Children must not reach the lithium cell of this robot car without a tool, and it must stay put in a fall. The cell, 14.5 × 52.5 mm and 20 g, lies along x under the circuit board. Two foam pads press it down with about 10 N each; its axis is then 7.95 mm below the board.

Datum: board underside over the cell's middle, seen from below, y to the rear. M3 screws that also hold the camera's bridge come through the board at (±36, -5.5) and reach 4.9 mm below it. The bridge is sometimes removed with the cell in place. A hole for a 2.2 mm tapping screw is at (-11.5, 12.5), and 1.6 mm locating holes are at (±18, -8.35). Three 1.2 mm wires at 2.5 mm pitch leave rearward at x 10, 4 mm below the board. Another board starts at y -9.7, 12 mm down. Tyres start at x ±34.5, y 2.5.

A fall loads the cell with 40 N. Make 10,000 a year.

The cover is a trough with a half-round floor, injection moulded in ABS with 1.5 mm walls. The round floor follows the cell and clears the board in front. Inside there is 0.2 mm each side and 0.75 mm at each end; the pads hold the cell against the floor.

Two arms reach out to the bridge's screws. Their bosses hold M3 heat-set inserts flush with the rim, so tightening the screws draws metal against the board and does not pull on the plastic. A rib up to 10 mm deep stiffens each arm. In a fall the cover carries the cell's 40 N and the pads' 20 N. Half of these 60 N acting 7.5 mm from the screw gives 225 N mm, about 10 MPa in the rib; ABS yields at about 40 MPa.

A separate post takes the tapping screw and keeps the cell shut in when the bridge is off. It alone is not meant for falls. An 8 × 6 mm notch lets the wires out, and two pegs place the cover.

The part in build123d (millimetres):

```python
"""Cell cover, about the middle of its rim; z points down from the board, so the cover is drawn upside down.

cell_y, bridge_y, cell_lead_x and cover_screw_at are places in the car, where x runs the other way.
"""

import math
from build123d import *

BASE = (Align.CENTER, Align.CENTER, Align.MIN)
TOP = (Align.CENTER, Align.CENTER, Align.MAX)
SIDES = (1, -1)
draft_angle = 1
clamp_peg_d = 1.4
clamp_peg_h = 1.2
tapping_pilot = 1.7
tapping_clear = 2.4
insert_d = 4
insert_mouth = 3.98
insert_taper = 0.02
pad_t = 1
pad_squeeze = 0.3
pad_gap = pad_t - pad_squeeze
cell_d = 14.5
cell_l = 52.5
cell_y = -23.5
cell_play = 0.2
cell_end_play = 0.75
cell_lead_x = -10
cell_notch = (8, 6)
cover_screw_at, cover_post_d, cover_post_h = (11.5, -11), 5, 6.5
trough_wall, trough_arm_t, trough_rib_t, trough_rib_h = 1.5, 2, 1.4, 10
trough_boss_d, trough_boss_h, trough_peg_x = 8, 5.5, 18
cell_z = pad_gap + cell_d / 2
trough_r, trough_l = cell_d / 2 + cell_play, cell_l + 2 * cell_end_play
trough_peg_y = -trough_r - trough_wall / 2 - 0.15
bridge_y = -29
foot_screw_x = 36


def mirrored(x, y):
    return [(s * x, y) for s in SIDES]


trough_ears = mirrored(foot_screw_x, bridge_y - cell_y)
trough_post = (-cover_screw_at[0], cover_screw_at[1] - cell_y)


def insert_hole(depth):
    """The hole for a heat-set insert along +z, with a lead-in."""
    r, lead = insert_mouth / 2, 0.3
    with BuildPart() as hole:
        Cone(r, r - depth * insert_taper / 2, depth, align=BASE)
        Cone(r + 2 * lead, r - lead / 2, 2.5 * lead)
    return hole.part


def trough(wall):
    """The cell's room, grown by a wall."""
    r, middle = trough_r + wall, cell_z - cell_play
    rim = r + middle * math.tan(math.radians(draft_angle))
    with BuildPart() as room:
        with BuildSketch(Plane.YZ):
            with BuildLine():
                Polyline((-r, middle), (-rim, 0), (rim, 0), (r, middle))
                ThreePointArc((r, middle), (0, middle + r), (-r, middle))
            make_face()
        extrude(amount=trough_l / 2 + wall, both=True)
        draft(room.faces().filter_by(Axis.X), Plane.XY, draft_angle)
        fillet([e for end in room.faces().filter_by(lambda f: abs(f.normal_at().X) > 0.9) for e in end.edges() if e.center().Z > 0.1], 0.4 + wall)
    return room.part


ear_y = trough_ears[0][1]
with BuildPart() as cover:
    add(trough(trough_wall))
    with BuildSketch():  # two ribbed arms reach under the bridge's feet
        with Locations((0, ear_y)):
            Rectangle(2 * foot_screw_x, trough_boss_d - 2)
    extrude(amount=trough_arm_t, taper=draft_angle)
    with BuildPart() as rib:  # it deepens toward the trough
        with BuildSketch():
            with Locations((0, ear_y)):
                Rectangle(2 * foot_screw_x - insert_d - 1, trough_rib_t + 0.1)
        extrude(amount=trough_rib_h, taper=draft_angle / 2)
        chamfer(rib.edges().group_by(Axis.Z)[-1].filter_by(Axis.Y), trough_rib_h - trough_boss_h + 0.5)
    with Locations(*trough_ears):  # the bridge's screws draw these bosses' inserts against the board
        Cone(trough_boss_d / 2, trough_boss_d / 2 - 0.1, trough_boss_h, align=BASE)
        add(insert_hole(trough_boss_h), mode=Mode.SUBTRACT)
    with BuildSketch():  # the cover's own screw keeps the cell shut in while the bridge is off
        with Locations((trough_post[0], trough_post[1] - 3 * cover_post_d / 8)):
            Rectangle(trough_rib_t + 0.1, cover_post_d)
    extrude(amount=cover_post_h - 0.5, taper=draft_angle / 2)
    with Locations(trough_post):
        Cone(cover_post_d / 2, cover_post_d / 2 - 0.1, cover_post_h, align=BASE)
        Cone(tapping_pilot / 2 + 0.05, tapping_pilot / 2 - 0.05, cover_post_h - 1, align=BASE, mode=Mode.SUBTRACT)
        Cone(tapping_clear / 2, tapping_pilot / 2 - 0.1, 0.5, align=BASE, mode=Mode.SUBTRACT)
    add(trough(0), mode=Mode.SUBTRACT)
    with BuildSketch():  # notch for the lead
        with Locations((-cell_lead_x, trough_r + trough_wall / 2)):
            Rectangle(cell_notch[0], 3 * trough_wall)
    extrude(amount=cell_notch[1], taper=3 * draft_angle, mode=Mode.SUBTRACT)
    with Locations(*mirrored(trough_peg_x, trough_peg_y)):
        Cone(clamp_peg_d / 2 - 0.15, clamp_peg_d / 2, clamp_peg_h, align=TOP)

result = cover.part
```
